- Ties the rear unit of a wafer stocker to the wet bench behind it, one tab at each rear post.
- Datum: the lower end of the post's back face, 40 mm above the floor. The post is bare stainless box section, 50 mm wide with 4 mm corner radii and 4 mm walls. A welded plug fills its lowest 20 mm.
- Bench: an upright M12 bolt, 42 mm behind the datum face, on the post's middle line.
- Room: a cover's lower edge hangs 12 mm above the post's end. Nothing may reach below that end.
- Load: allow as much as for one of the machine's six floor anchors, 0.3 x 2000 kg x 9.81 / 6 = 1 kN, in any level direction.
- Clean-room air beside open wafers.
- 48 pieces a year.

This is a flat tongue of 10 mm stainless 304, cut by laser and welded to the post. The same steel as the post lets the joint go unpainted beside open wafers; it is passivated after welding.

The tongue lies flush with the post's lower end. At 10 mm thick it passes 2 mm under the cover, and its weld lies where the plug backs the 4 mm wall.

It is 40 mm wide, because the flat between the post's corner radii is 42. The hole is 13.5 mm for M12, so bench and stocker can be 0.75 mm out of line each way.

The worst load is 1 kN sideways at the bolt: 1000 x 42 / (10 x 40² / 6) = 16 MPa at the weld. The tongue is 65 mm long, which leaves 16 mm of metal behind the hole. Its free corners have a 6 mm radius.

The model, in build123d:

```python
"""Docking tab."""

from build123d import *

CLEARANCE = {3: 3.4, 4: 4.5, 5: 5.5, 6: 6.6, 8: 9, 10: 11, 12: 13.5}
UP = (0, 0, 1)
ABOVE = (Align.CENTER, Align.CENTER, Align.MIN)
HERE, CUT = Location(), Mode.SUBTRACT


def several(value):
    return value if isinstance(value, (list, tuple, range)) else [value]


def spread(frames, places):
    return [frame * place for frame in several(frames) for place in several(places)]


def heading(place, way=UP):
    return [round(v, 6) for v in (place * Pos(*way)).position - place.position]


def boss(d, z0, z1, at=HERE, mode=Mode.ADD):
    with Locations(*spread(at, Pos(0, 0, z0))):
        Cylinder(d / 2, z1 - z0, align=ABOVE, mode=mode)


def bore(d, z0, z1, at=HERE):
    boss(d, z0, z1, at, CUT)


def pad(sketch, z0, z1, at=HERE, mode=Mode.ADD):
    """Extrudes a sketch from z0 to z1 of each place."""
    for place in several(at):
        extrude(place * Pos(0, 0, z0) * sketch, z1 - z0, dir=heading(place), mode=mode)


def outline(corners):
    """A polygon of (x, y) or (x, y, corner radius)."""
    if sum(a[0] * b[1] - b[0] * a[1] for a, b in zip(corners, [*corners[1:], corners[0]])) < 0:
        corners = corners[::-1]
    with BuildSketch() as shape:
        Polygon(*[corner[:2] for corner in corners], align=None)
        for x, y, radius in (corner for corner in corners if corner[2:] and corner[2]):
            fillet(shape.vertices().sort_by_distance((x, y, 0))[0], radius)
    return shape.sketch


def mirrored(half):
    """The corners of an outline that is symmetric about y, from those on its right."""
    return [*half, *[(-x, *rest) for x, *rest in half[::-1] if x]]


with BuildPart() as tab:
    pad(outline(mirrored([(20, 0), (20, 65, 6)])), 0, 10)
    bore(CLEARANCE[12], 0, 10, Pos(0, 42))

result = tab.part
```
